Pushing a red knob must trip the breaker. The knob's rod, 8 in diameter, moves 12 rearward; this lever turns that push into rotation of the trip bar above it.

From the bar's axis: the rod's centre line is 116 below, and its end rests 7.5 in front. The bar is 12 in diameter with a 4 mm cross hole running front to rear. It must turn at least 2°, against 0.5 N m. Between 55 and 58 below the axis the lever passes through a shelf slot 12 wide, which reaches from 13 in front to 27 behind. The slot's rear end is also the stop for the bar, which is thrown round by about 17° at every trip.

Quantity: 600 a year, indoors.

A straight hanging lever is enough. I cut it from mild steel plate 8 thick, which leaves 2 on each side in the slot, and zinc-plate it. Steel suits the job of stopping the bar against the slot's end, and since the lever hangs straight down its weight doesn't turn the bar.

The hub has a radius of 12 round the reamed 12 bore, with a 4 mm hole through it for the cross pin. From there the lever tapers to a nose of radius 6, centred 116 down, level with the rod. That leaves a gap of about 1.3 at rest, so the rod never loads the trip bar. The full push of 12 turns the bar about 5.5°, well over the 2° asked. At 112 from the axis, 0.5 N m is only 4.5 N at the rod.

CAD program (OpenSCAD, mm):

```openscad
// Knob paddle. The trip bar's axis is z; as fitted, x points down and y to the rear.
// TRIP_BAR and KNOB_Z are places in the breaker, of which only the difference in height, 116, counts here.

$fn = 96;

THROUGH = 800;
TRIP_BAR = [-150, 178];
TRIP_BAR_D = 12;
LEVER_T = 8;
NOSE_R = 6;
KNOB_Z = 62;
PADDLE_HUB = 12;
PIN_D = 4;

// Two round ends and the tangents between them.
module arm(a, radius_a, b, radius_b) {
    hull() {
        translate(a) circle(radius_a);
        translate(b) circle(radius_b);
    }
}

// A plate with a hub at the origin and an arm to the end at place; pin is a cross hole along y.
module lever(t, hub, bore, place, radius, pin) {
    difference() {
        linear_extrude(t)
            arm([0, 0], hub, place, radius);
        cylinder(d = bore, h = THROUGH, center = true);
        translate([0, 0, t / 2])
            rotate([90, 0, 0])
                cylinder(d = pin, h = THROUGH, center = true);
    }
}

lever(LEVER_T, PADDLE_HUB, TRIP_BAR_D, [TRIP_BAR[1] - KNOB_Z, 0], NOSE_R, pin = PIN_D);
```
